This piece joins the magnets of a small servo motor to its shaft and carries their flux. Measure from the face of the shaft's 12 mm collar, against which it stops.

The shaft's seat is 9.98 mm in diameter, with a straight knurl of 10.02 mm from 1.1 to 7.1 mm; adhesive fills the rest. Two brittle ring magnets, bore 16 mm, outside 20 mm, occupy 2 to 38.5 mm. They are bonded on after pressing, with an elastic adhesive that wants about 0.05 mm all round and cures at 130 °C. A brass balance ring, 2 mm thick with a bore of 12.64 mm, sits at each end of the magnets and must run true.

There are eight poles. Peak torque is 0.95 N m, top speed 5000 rpm, and the rotor reaches about 100 °C. We build 100,000 motors a year, with one of these in each.

The flux of eight poles has to close behind the magnets, so the core is solid steel, 2.95 mm thick between bore and magnets. Free-cutting 11SMnPb30 suits bar turning, and the stress is low.

The bore is 10 mm, H7: it slides over the adhesive and grips only on the knurl. The outside is 15.9 mm, which leaves the bond its 0.05 mm. From 20 to 100 °C the core grows by about 0.015 mm in diameter. So thin a layer can't squeeze out and hardly compresses: cured cold, it would pass the growth on and stretch the brittle rings by up to 0.09%, about 145 MPa, where they break near 80. So the bond must cure at its 130 °C, with the core already grown. The rotor never gets that hot again, and the core only ever draws the rings inward, which they bear well.

Each end has a spigot, 12.6 mm in diameter and 2 mm long, which centres a balance ring with 0.04 mm of play. That makes 40.5 mm in all, with 36.5 between the shoulders. Bore, outside and one spigot are cut in one chucking, so they run true to each other; the second spigot follows in a collet. The outer edges and the bore have 0.3 mm chamfers, to lead the rings and the shaft in.

The part in build123d (millimetres):

```python
"""Rotor core. A sleeve for the magnets, with a spigot at each end that centres a balance ring."""

from build123d import *

LEAD_IN = 0.3
CORE_BORE = 10
SHEET_T = 0.5
SHEETS = 73
STACK_L = SHEETS * SHEET_T
STATOR_ID = 20.6
AIR_GAP = 0.3
ROTOR_D = STATOR_ID - 2 * AIR_GAP
MAGNET_H = 2
MAGNET_PLAY = 0.1  # for an elastic bond: the core grows with heat, and the brittle rings don't
CORE_D = ROTOR_D - 2 * MAGNET_H - MAGNET_PLAY
CORE_SPIGOT_D = 12.6
BALANCE_T = 2
CORE_L = STACK_L + 2 * BALANCE_T


def half_section(*points):
    """A face through (radius, z) points, to revolve about z."""
    with BuildSketch(Plane.XZ) as section:
        with BuildLine():
            Polyline(*points, close=True)
        make_face()
    return section.sketch


r, spigot, bore, c = CORE_D / 2, CORE_SPIGOT_D / 2, CORE_BORE / 2, LEAD_IN
end = [(bore, c), (bore + c, 0), (spigot - c, 0), (spigot, c), (spigot, BALANCE_T), (r - c, BALANCE_T), (r, BALANCE_T + c)]
with BuildPart() as core:
    revolve(half_section(*end, *[(x, CORE_L - z) for x, z in reversed(end)]), Axis.Z)

result = core.part
```
